The pan servo of a camera gimbal walks round a fixed toothed wheel, and this is the wheel. It flies, so weight matters. 300 a year.

Datum: the pan axis, at the underside of the spacers that the wheel hangs from.
- Belt: HTD 3M, 6 mm wide. The servo's pinion has 20 teeth, and the reduction must be 6.5 to 1.
- The pinion has a flange at the belt's lower edge; the upper edge needs a guide on this wheel. The endless belt goes on from below.
- Four 6 mm spacers, 10 mm long, stand above at radius 24, 90 degrees apart. M3 socket screws come up through the wheel and on through their plain bores.
- A round band of 39.96 mm on the bearing housing, 2 mm high, directly below the datum, centres the wheel.
- A plate lies 21 mm below the datum.
- Peak torque: 7 N m.

The reduction sets 130 teeth, which makes the wheel 123 mm across its tips. A solid wheel of that size would be heavy, so I mill it from 6061 plate and dish it. Only the rim keeps the full 9 mm height; inside it a 2 mm web remains, as thick as the centring band is high. The screw heads sit inside the dish.

Six windows leave spokes 3.5 mm wide. At 7 N m each takes about 20 N at the rim. Even with no help from the rim's stiffness, that is 20 × 31.7 / 4.1 = 155 MPa at the root, against a yield of about 275. The windows' corners have a 3.5 mm radius.

The rim is 2.5 mm thick, half of it under the tooth grooves, which a 2 mm end mill cuts. A 1 mm flange guides the belt's upper edge only, so the belt can slip on from below. The teeth are 8 mm wide for the 6 mm belt.

CAD program (build123d, mm):

```python
"""Pan pulley. Dished inside its rim, down to a thin web. Drawn upside down: z = 0 is the datum, and +z points down."""

import math
from build123d import *

M3 = 3.4  # clearance hole
RIB_ROOT_R = 24
BELT_PITCH = 3
PITCH_LINE = 0.38
GROOVE_D = 2
GROOVE_DEPTH = 1.25
TOOTH_EDGE = 0.3
PAN_TEETH = 130
PULLEY_W = 9
PULLEY_FLANGE = 1
PULLEY_RIM = 2.5
SPOKE_W = 2
SPOKES = 6
PAN_HOUSING_D = 40
EAR_D = 7
PAN_WEB = 2
PAN_SPOKE_W = 3.5
FLOOR = (Align.CENTER, Align.CENTER, Align.MIN)
CUT = Mode.SUBTRACT


def polar(r, degrees):
    return r * math.cos(math.radians(degrees)), r * math.sin(math.radians(degrees))


def ring(r, count, start=0):
    return [polar(r, start + 360 * k / count) for k in range(count)]


def turned(point, degrees):
    (c, s), (x, y) = polar(1, degrees), point
    return x * c - y * s, x * s + y * c


def sector(inner, outer, count, spoke, radius):
    """One window of a wheel with that many spokes, centred on +x."""
    with BuildSketch() as sketch:
        Circle(outer)
        Circle(inner, mode=CUT)
        apex = spoke / 2 / math.sin(math.pi / count)
        x, y = polar(3 * outer, 180 / count)
        Polygon((apex, 0), (apex + x, -y), (apex + x, y), align=None, mode=Mode.INTERSECT)
        fillet(sketch.vertices(), radius)
    return sketch.sketch


def pitch_radius(teeth):
    return teeth * BELT_PITCH / (2 * math.pi)


def tip_radius(teeth):
    return pitch_radius(teeth) - PITCH_LINE


RIB_ROOTS = ring(RIB_ROOT_R, 4)


def groove_radius(teeth):
    return tip_radius(teeth) - GROOVE_DEPTH + GROOVE_D / 2


def tooth_arcs(teeth, count):
    """Clockwise round that many grooves from +x: the end of each arc and its radius, which is positive in a hollow."""
    tip, g, r = tip_radius(teeth), groove_radius(teeth), GROOVE_D / 2
    half = math.degrees(math.acos((g**2 + (tip - TOOTH_EDGE) ** 2 - (r + TOOTH_EDGE) ** 2) / (2 * g * (tip - TOOTH_EDGE))))
    x, y = polar(tip - TOOTH_EDGE, half)
    x, y = g + (x - g) * r / (r + TOOTH_EDGE), y * r / (r + TOOTH_EDGE)
    groove = [(polar(tip, half), -tip), ((x, y), -TOOTH_EDGE), ((x, -y), r), (polar(tip, -half), -TOOTH_EDGE)]
    return [(*turned(end, -360 * (k + 0.5) / teeth), radius) for k in range(count) for end, radius in groove]


def toothed(teeth, width):
    """A pulley blank: the flange stands on z = 0, the teeth on it."""
    with BuildPart() as part:
        Cylinder(tip_radius(teeth) + 2, PULLEY_FLANGE, align=FLOOR)
        with BuildSketch(Plane.XY.offset(PULLEY_FLANGE)):
            with BuildLine():
                arcs = tooth_arcs(teeth, teeth)
                for (*start, _), (*end, radius) in zip(arcs[-1:] + arcs, arcs):
                    RadiusArc(start, end, -radius)
            make_face()
        extrude(amount=width - PULLEY_FLANGE)
    return part.part


def pulley_window(teeth):
    hub, spoke = (RIB_ROOT_R + EAR_D / 2, PAN_SPOKE_W) if teeth == PAN_TEETH else (11, SPOKE_W)
    return sector(hub, tip_radius(teeth) - PULLEY_RIM, SPOKES, spoke, 3.5)


def spoked(teeth, bore):
    with BuildPart() as part:
        add(toothed(teeth, PULLEY_W))
        with BuildSketch():
            Circle(bore / 2)
            with PolarLocations(0, SPOKES):
                add(pulley_window(teeth))
        extrude(amount=PULLEY_W, mode=CUT)
    return part.part


with BuildPart() as part:
    add(spoked(PAN_TEETH, PAN_HOUSING_D))
    with Locations((0, 0, PAN_WEB)):
        Cylinder(tip_radius(PAN_TEETH) - PULLEY_RIM, PULLEY_W, align=FLOOR, mode=CUT)
    with Locations(*RIB_ROOTS):
        Cylinder(M3 / 2, PULLEY_W, align=FLOOR, mode=CUT)

result = part.part
```
